Operators steer a walk-along pallet wrapper by a tiller with a grip on each side. Design that grip.

- The tiller is a straight, flat steel tube here, 63.5 x 31.75 mm. The grip joins its narrow side, where 19.7 mm is flat between the rounded corners.
- The grip's upper end meets the tiller 48 mm below the tiller's top. At least 300 mm of straight side lies below that top.
- Two push buttons, 45 and 85 mm below the top on the tiller's broad face, should stay near the thumb.
- A gloved hand must fit, and a pull of 250 N may come from any direction.
- The same piece must serve left and right; 3,000 a year.

One bent tube gives a closed grip with no end to catch on clothes. The tiller's flat is 19.7 mm wide, so I take 19.05 mm steel tube with a 1.6 mm wall: it sits wholly on the flat for welding.

The tube leaves the tiller for 77 mm, turns 120 degrees, runs 85 mm as a slanting handhold, then turns 60 degrees and comes back. Both ends are parallel and cut square, 174 mm apart. That leaves about 155 mm between the legs for a gloved hand. The upper leg lies level with the first button. A hand on that leg and the start of its bend has the thumb at the tiller, where the buttons are 32 and 49 mm from the leg's root. From the slanting handhold they are at least 150 mm away, out of the thumb's reach, so the operator must hold the upper leg to press them.

Both bends have a 50 mm radius and lie in one plane, so one bending tool makes the piece. Turned over, it fits the other side.

At its furthest, 250 N acts about 127 mm from the tiller: 32 N m. Even if one leg took it all, the stress would be 32,000 / 353 mm³ = 91 MPa, well inside S235.

The model, in CadQuery:

```python
"""Hand loop. The origin is the middle of its upper end, on the tiller's narrow side, 48 mm below the tiller's top; x points away from the tiller, and z up along it."""

import math
import cadquery as cq

LOOP_D = 19.05
LOOP_WALL = 1.6
LOOP_R = 50
LOOP_OUT = 77
LOOP_SLANT = 85

bend_x = LOOP_R * math.sin(math.radians(120))
bend_z = LOOP_R * (1 - math.cos(math.radians(120)))
slant_x = LOOP_SLANT / 2
slant_z = LOOP_SLANT * math.sin(math.radians(120))

# The centre line of the bent tube
LOOP_PATH = (
    cq.Workplane("XZ")
    .moveTo(0, 0)
    .lineTo(LOOP_OUT, 0)
    .tangentArcPoint((LOOP_OUT + bend_x, -bend_z), relative=False)
    .lineTo(LOOP_OUT + bend_x - slant_x, -bend_z - slant_z)
    .tangentArcPoint((LOOP_OUT - slant_x, -2 * LOOP_R - slant_z), relative=False)
    .lineTo(0, -2 * LOOP_R - slant_z)
)

loop = (
    cq.Workplane("YZ")
    .circle(LOOP_D / 2)
    .circle(LOOP_D / 2 - LOOP_WALL)
    .sweep(LOOP_PATH)
)

result = loop
```
